The pipe clamps on our cooling manifold are closed by hand, with a nut on a swing bolt. Please design the nut.

- Bolt: M6 x 1, stainless. Its end stands 17.5 above the clamp's jaw when closed.
- Jaw: 14 wide, with a 6.6 slot for the bolt. On both sides of the slot a lip stands up to 2 high, starting 5.8 from the bolt's axis. The nut must sit inside the lips, so that the bolt can't swing out until the nut is slackened.
- The manifold's wall is 23.8 from the bolt's axis.

The bolt needs at least 700 N at the pressure test. Bare or gloved fingers tighten it, no tools. Damp air, occasional glycol. Two per manifold pair, 1,000 a year.

The lips decide the foot of the nut. A round barrel of 13 reaches 5.6 outward at the slot's edge, so it sits inside lips that start at 5.8. It is 13 high, all of it threaded.

Finger grip decides the rest. Two wings, 4.5 thick, rise from the barrel to a span of 25 and a height of 32. They start 10 above the jaw, clear of the lips, and turn 11 clear of the manifold's wall. The 700 N need about 0.2 x 6 x 700 = 840 N mm, which is 34 N on each wing tip. The 0.2 holds only with grease. Dry, stainless on stainless takes 0.3 or more, so at least 0.3 x 6 x 700 = 1260 N mm or 50 N on each tip, and the thread can seize. The bolt's thread and the nut's foot must therefore get anti-seize paste at assembly, and again when it has worn or washed off.

The bolt's end stands 4.5 above the barrel, so the wings have a window, 7.5 wide and 13 high, that lets it through.

This shape would waste much bar, so it is investment cast in 304, fed through the barrel, its thickest place. The thread is drilled and tapped afterwards.

CAD program (CadQuery, mm):

```python
"""Wing nut."""

import cadquery as cq

BOLT_D = 6
BARREL_D, BARREL_H, WING_W, WING_H, WING_T, WINDOW_W, WINDOW_H = 13, 13, 25, 32, 4.5, 7.5, 13

drilled = True

wing = (
    cq.Workplane("XZ")
    .moveTo(-(BARREL_D / 2 - 1.5), BARREL_H - 3)
    .lineTo(BARREL_D / 2 - 1.5, BARREL_H - 3)
    .sagittaArc((WING_W / 2, WING_H - 5), -0.6)
    .lineTo(WING_W / 2, WING_H)
    .lineTo(-WING_W / 2, WING_H)
    .lineTo(-WING_W / 2, WING_H - 5)
    .sagittaArc((-(BARREL_D / 2 - 1.5), BARREL_H - 3), -0.6)
    .close()
    .extrude(WING_T / 2, both=True)
    .edges("|Y and >Z")
    .fillet(1.5)
    .faces("|Y")
    .edges()
    .chamfer(0.5)
)

window = (
    cq.Workplane("XZ")
    .center(0, BARREL_H + (WINDOW_H - WINDOW_W / 2) / 2)
    .slot2D(WINDOW_H + WINDOW_W / 2, WINDOW_W, 90)
    .extrude(WING_T, both=True)
)

barrel = cq.Workplane("XY").circle(BARREL_D / 2).extrude(BARREL_H).edges("<Z").chamfer(0.5)

nut = wing.cut(window).union(barrel)
if drilled:
    nut = nut.cut(cq.Workplane("XY").circle(BOLT_D / 2).extrude(BARREL_H))  # M6

result = nut
```
